Rain must stay out of a tilting camera ball where its motor enters.

- Datum: the tilt axis. The ball has a flat side 72 mm from its centre, with a 64 mm hole on the axis. It is made of two halves, a back and a face with the windows, screwed together on a plane through the axis; their joint crosses the flat side and the hole.
- The motor's fixed housing, 60 mm in diameter with a smooth cylindrical face, passes through the hole. The ball turns 110° round it, back and forth.
- A bracket leg stands 5 mm outside the ball's flat side. Nothing may touch it. The motor's lead, 3 mm thick, runs down in that gap to the housing, 1 mm off the flat side, and the ball turns past it.
- The tilt motor gives 0.5 N·m continuously. The seal may use at most a fifth of that, or the camera's aim suffers.
- Rain, dust and spilt petrol; grease is allowed.
- One per aircraft, 12 a year.

Low drag matters more here than high sealing pressure, since only rain has to be kept out. A flat lip washer does that: 0.5 mm nitrile rubber, which also stands petrol and grease. Cutting it from sheet by laser needs no mould for a dozen a year.

The outside diameter is 72 mm. Over the 64 mm hole that leaves a ring 4 mm wide to bond to the ball's flat side. It is glued to the back half only; on the face it is bedded in a low-adhesion polysulphide sealant, which stands petrol and peels, so that the ball still opens. The inside is 59.75 mm, 0.25 mm smaller than the motor's housing, so the free lip of about 2 mm is stretched by only 0.4 % and rests lightly all round. Greased, I expect it to drag about 0.05 N·m, half of what is allowed; that has to be measured.

Its thickness takes a tenth of the 5 mm gap to the bracket, but half of the 1 mm to the motor's lead. The lip is 2.125 mm wide in a gap of 2 mm, so it turns aside by up to 0.7 mm. Outward it would rub on the lead: once the seal is on, the lip has to be tucked into the hole all round, which keeps the seal 0.5 mm clear of the lead.

CAD program (CadQuery, mm):

```python
"""Motor seal. z is the tilt axis and points outward, at the bracket; z = 0 is the ball's flat side, 72 mm from its centre."""

import cadquery as cq

SEAL_D = 72
SEAL_T = 0.5
SEAL_GRIP = 0.25  # the lip's bore is so much smaller than the motor's housing; the lip is thin and greased, so that it drags little


def tube(d, bore, length):
    return cq.Workplane("XY").circle(d / 2).circle(bore / 2).extrude(length)


def make_motor_seal():
    return tube(SEAL_D, 2 * TILT_STATOR[3][0] - SEAL_GRIP, SEAL_T)


TILT_STATOR = ((6, -8), (9, -8), (9, 0), (30, 0), (30, 10), (6, 10))

result = make_motor_seal()
```
